A delivery robot for hotels has a smooth base. This part is the outer skin of its tail, round the battery cover. Datum: the floor between the drive wheels, x to the rear, z up.

- Continue the given outer surface: tail at x = 344 at mid-height, 323 at z = 45 and 337 at z = 378. Flat facets at about 20° to x run forward from the rear corners (x 296, y ±199) to shoulders at x = 168. Above z = 324 the surface is set back 1.5.
- The side covers end on a bowed seam: x = 178 at z = 378, 225 at z = 200, 194 at z = 45.
- The battery cover is 254 wide and reaches up to z = 322, with top corners of radius 25. It comes off alone.
- Four sonars look rearward at z = 355, in an oval insert about 215 × 27.
- Steel tabs for 15 × 5 magnets stand at x 253, y ±206, z 161 and 244.
- It must come off without tools and survive trolley knocks.
- 100 a year.

At 100 a year a large injection mould doesn't pay, so I vacuum form this skin in ABS. A 5 mm sheet leaves about 3.5 mm, which is tough enough for knocks and puts the inner face where a 5 mm magnet just fills the space to its tab.

The skin leaves its tool straight to the rear. Its side edges follow the side covers' seam 13 mm further back, behind the shoulders, so even the steepest faces have about 20° of draft.

After forming, a cutter trims the outline. It cuts along x, and so slants through the wall at the side edges: that cut alone leaves an inner lip 10 mm further forward than the outer edge, with a 20° feather edge, which chips and can cut a hand that lifts the cover off. So a second cut, from the side, takes about 3 mm off the lip. It leaves a blunt edge about 1 mm thick, 6 mm behind the side covers. The opening for the battery cover is 1.5 mm larger all round, which lets that cover come away alone. What remains is an arch: two legs about 90 mm wide and a bridge over the top. An oval window of 216 × 28 in the bridge takes the sonar insert. It leaves 17.5 mm of skin below it and 9 mm above, so the insert should be bonded in to stiffen the bridge. The 1.5 mm set-back is formed with the rest.

The model, in build123d:

```python
"""Rear cover."""

import functools
import math
from build123d import *

SKIRT_Z, BAND_LOW, BAND_HIGH, BASE_TOP = 45, 140, 270, 378
BASE_FOOT = (SKIRT_Z, 320, 272, 178, 170, 233, 238, 165, 234, 280, 187, 323)
BASE_WAIST = (335, 284, 188, 174, 246, 250, 168, 247, 296, 199, 344)
BASE_HEAD = (BASE_TOP, 327, 276, 186, 174, 244, 248, 168, 244, 287, 199, 337)
BASE_RADII = (45, 70, 90, 40)
WALL = 3.5
SEAM_REAR = ((178, BASE_TOP), (225, 200), (194, SKIRT_Z))
SEAM_GAP = 11
LIP_GAP = 6  # the inner lip of each side edge is cut blunt this far behind the side cover
HATCH_HALF, HATCH_TOP = 127, 322  # battery cover
STEP, STEP_RAMP, STEP_AT, STEP_R = 1.5, 8, (81, 324), 52  # the base is set back over a ramp, behind and above a rounded corner (x, z)
SONAR_BAR = (216, 28, 355)  # window in the rear cover: width, height, z


def plan(nose, fx, fy, sx, sy, side, hx, hy, rx, ry, tail, radii, inset=0):
    """The robot seen from above: bowed nose, sides and tail, joined by corner facets."""
    with BuildSketch() as outline:
        with BuildLine():
            ThreePointArc((-fx, fy), (-nose, 0), (-fx, -fy))
            ThreePointArc((rx, -ry), (tail, 0), (rx, ry))
            for k in (-1, 1):
                Line((-fx, k * fy), (-sx, k * sy))
                ThreePointArc((-sx, k * sy), (0, k * side), (hx, k * hy))
                Line((hx, k * hy), (rx, k * ry))
        make_face()
        corners = [[Vector(x, k * y) for k in (-1, 1)] for x, y in ((-fx, fy), (-sx, sy), (hx, hy), (rx, ry))]
        for pair, radius in zip(corners, radii):
            fillet([outline.vertices().sort_by_distance(p)[0] for p in pair], radius)
        if inset:
            offset(amount=-inset)
    return outline.sketch.face()


def lofted(rows, radii, inset):
    return Solid.make_loft([(Pos(0, 0, r[0]) * plan(*r[1:], radii, inset)).outer_wire() for r in rows])


def tucked(start, end, z):
    """The base's plan at z, between its waist and its foot or head."""
    return z, *(a + (b - a) * ((z - start) / (end[0] - start)) ** 2 for a, b in zip(BASE_WAIST, end[1:]))


@functools.cache
def base_form(inset=0):
    """The base: upright at the waist, tucked in toward its foot and its head."""
    def tuck(start, end):
        return [tucked(start, end, start + (end[0] - start) * f) for f in (0, 0.56, 1.12)]
    waist = Solid.extrude(Pos(0, 0, BAND_LOW) * plan(*BASE_WAIST, BASE_RADII, inset), (0, 0, BAND_HIGH - BAND_LOW))
    return waist.fuse(lofted(tuck(BAND_LOW, BASE_FOOT), BASE_RADII, inset), lofted(tuck(BAND_HIGH, BASE_HEAD), BASE_RADII, inset))


@functools.cache
def stepped_form(inset=0):
    """The base with its set-back band, which runs round the tail and sweeps up to the top edge on each side."""
    (x, z), slope, side = STEP_AT, STEP / STEP_RAMP, BASE_HEAD[6] - inset
    rows = [(tucked(BAND_HIGH, BASE_HEAD, z + up), inset + up * slope) for up in (-STEP_RAMP, 2 * STEP_RAMP)]
    ramp = Solid.make_loft([(Pos(0, 0, row[0]) * plan(*row[1:], BASE_RADII, depth)).outer_wire() for row, depth in rows])
    with BuildPart() as band:
        for k in (-1, 1):
            for out in (-7, 3):
                with BuildSketch(Plane.XZ.offset(k * (side + out))):
                    add(oblong(x - out / slope, 300, z - 4 - out / slope, 500, STEP_R + out / slope))
            loft(ruled=True)
        add(between(z - STEP_RAMP, 500, x0=x + STEP_R + 5))
        add(between(z - STEP_RAMP + 1, 400), mode=Mode.INTERSECT)
        add([ramp, base_form(inset + STEP)], mode=Mode.SUBTRACT)
    return base_form(inset).cut(band.part)


def surface(form, start, way):
    """Where a ray from inside leaves a form, and the outward normal there."""
    return max(form.find_intersection_points(Axis(start, way)), key=lambda hit: (hit[0] - Vector(start)).dot(Vector(way)))


def between(z0, z1, x0=-400, x1=400, y0=-300, y1=300):
    return Solid.make_box(x1 - x0, y1 - y0, z1 - z0, Plane((x0, y0, z0)))


def end_cover_outline(seam, gap, *heights):
    """Seen along x: the width of the base where the cover's seam runs. heights: (from, to) of each smooth stretch."""
    arc = Edge.make_three_point_arc(*seam).positions([k / 400 for k in range(401)])
    x_at = lambda z: min(arc, key=lambda p: abs(p.Y - z)).X
    half = lambda z: surface(stepped_form(), (x_at(z) + math.copysign(gap, x_at(z)), 0, z), (0, 1, 0))[0].Y
    edges = [[(half(z), z) for z in (z0 + (z1 - z0) * k / 6 for k in range(7))] for z0, z1 in heights]
    with BuildSketch(Plane.YZ) as outline:
        with BuildLine():
            for k in (-1, 1):
                stretches = [[(k * y, z) for y, z in edge] for edge in edges]
                for stretch in stretches:
                    Spline(*stretch)
                for below, above in zip(stretches, stretches[1:]):
                    Line(below[-1], above[0])
            for y, z in (edges[0][0], edges[-1][-1]):
                Line((-y, z), (y, z))
        make_face()
    return outline.sketch


def hatch_outline(gap=0):
    with BuildSketch(Plane.YZ) as outline:
        with Locations((0, SKIRT_Z - gap)):
            Rectangle(2 * (HATCH_HALF + gap), HATCH_TOP - SKIRT_Z + 2 * gap, align=(Align.CENTER, Align.MIN))
        fillet(outline.vertices().group_by(Axis.Y)[-1], 25 + gap)
    return outline.sketch


def rear_cover_outline():
    with BuildSketch(Plane.YZ) as outline:
        add(Plane.YZ.to_local_coords(end_cover_outline(SEAM_REAR, SEAM_GAP + 2, (SKIRT_Z, STEP_AT[1] - 1), (STEP_AT[1] + STEP_RAMP + 1, BASE_TOP))))
        add(Plane.YZ.to_local_coords(hatch_outline(1.5)), mode=Mode.SUBTRACT)
        with Locations((0, SONAR_BAR[2])):
            SlotOverall(*SONAR_BAR[:2], mode=Mode.SUBTRACT)
    return outline.sketch


def oblong(x0, x1, y0, y1, radius=0):
    with BuildSketch() as sketch:
        with Locations(((x0 + x1) / 2, (y0 + y1) / 2)):
            RectangleRounded(abs(x1 - x0), abs(y1 - y0), radius) if radius else Rectangle(abs(x1 - x0), abs(y1 - y0))
    return sketch.sketch


form = stepped_form
outline = rear_cover_outline()
way = (1, 0, 0)
wall = WALL

with BuildPart() as skin:
    extrude(outline, amount=400, dir=way)
    add(form(0), mode=Mode.INTERSECT)
    add(form(wall), mode=Mode.SUBTRACT)
    with BuildSketch(Plane.XZ):  # takes the feather edge off both lips
        lip = [(x + LIP_GAP, z) for x, z in SEAM_REAR]
        with BuildLine():
            ThreePointArc(*lip)
            Polyline(lip[-1], (100, 0), (100, 400), lip[0])
        make_face()
    extrude(amount=300, both=True, mode=Mode.SUBTRACT)

result = skin.part
```
